Background: a bought 7 inch display lies behind a foam seal in the front of a handheld instrument. This part holds it there from the rear.

Datum: the middle of the display's back; X to the right as seen from behind, Y up, Z rearward; mm.

- Display back 165 x 102, flat.
- Four screw seats in the case, level with the display's back, at X ±62, Y ±55, for 2.9 mm tapping screws.
- It must press the display evenly against the foam, which is squeezed from 1.5 to 1 mm.
- A flat cable 20 wide leaves the display at X −23.5, Y −36 and runs rearward.
- A conductive foam pad on the main board touches this part at X 9.5, Y 19 and must earth it.
- The main board's face is at Z 6.
- 4,000 a year.

The display needs a flat, conducting back support less than 6 mm deep. A sheet of aluminium 5052-H32, 1 mm thick, does this. It is cut by laser and bent on a brake, so 4,000 a year need no press tool.

The sheet covers 163 x 102 mm. Its screw tabs reach beyond the display's upper and lower edges, with 3.4 mm holes for the 2.9 mm screws.

The ends lie 19.5 mm outside the screws. Both are folded rearward to 4.5 mm overall, which stiffens them along their height and leaves 1.5 mm to the main board. The inside bend radius is 1 mm, one sheet thickness.

A slot of 44 x 12 mm with 3 mm corners lets the cable through with room to spare. The metal stays unpainted, so the earth pad makes contact wherever it lands.

The part in CadQuery (millimetres):

```python
"""Display bracket."""

import math

import cadquery as cq

SCREEN_X = -15.5
SCREEN_Y = 1
SHEET_T = 1
PANEL_L = 165
PANEL_H = 102
BRACKET_L = PANEL_L - 2
FLANGE_H = 4.5
CLEAR_D = 3.4
BRACKET_SCREWS = [(SCREEN_X + dx, SCREEN_Y + dy) for dx in (-62, 62) for dy in (-55, 55)]
DISPLAY_PLUG = (8, -52)
TAIL_Y, TAB_W = -35, 16


def bracket_flat(length):
    """The bracket's outline about the screen's middle, with four screw tabs and a slot for the display's cable."""
    tabs = [(x - SCREEN_X, y - SCREEN_Y) for x, y in BRACKET_SCREWS]
    strips = (
        cq.Workplane("XY")
        .rarray(2 * tabs[-1][0], 1, 2, 1)
        .rect(TAB_W, 2 * tabs[-1][1] + 9)
        .extrude(SHEET_T)
        .edges("|Z")
        .fillet(3)
    )
    slot = (
        cq.Workplane("XY")
        .center(SCREEN_X - DISPLAY_PLUG[0], TAIL_Y - SCREEN_Y)
        .rect(44, 12)
        .extrude(SHEET_T)
        .edges("|Z")
        .fillet(3)
    )
    return (
        cq.Workplane("XY")
        .rect(length, PANEL_H)
        .extrude(SHEET_T)
        .union(strips)
        .cut(slot)
        .faces(">Z")
        .workplane(origin=(0, 0, 0))
        .pushPoints(tabs)
        .hole(CLEAR_D)
    )


half, t = BRACKET_L / 2, SHEET_T
bend_x = half - 2 * t
s = math.sqrt(0.5)

flange = (
    cq.Workplane("XZ")
    .moveTo(bend_x, 0)
    .threePointArc((bend_x + 2 * t * s, 2 * t - 2 * t * s), (half, 2 * t))
    .lineTo(half, FLANGE_H)
    .lineTo(half - t, FLANGE_H)
    .lineTo(half - t, 2 * t)
    .threePointArc((bend_x + t * s, 2 * t - t * s), (bend_x, t))
    .close()
    .extrude(PANEL_H / 2, both=True)
)

result = bracket_flat(2 * half - 4 * t).union(flange).union(flange.mirror("YZ"))
```
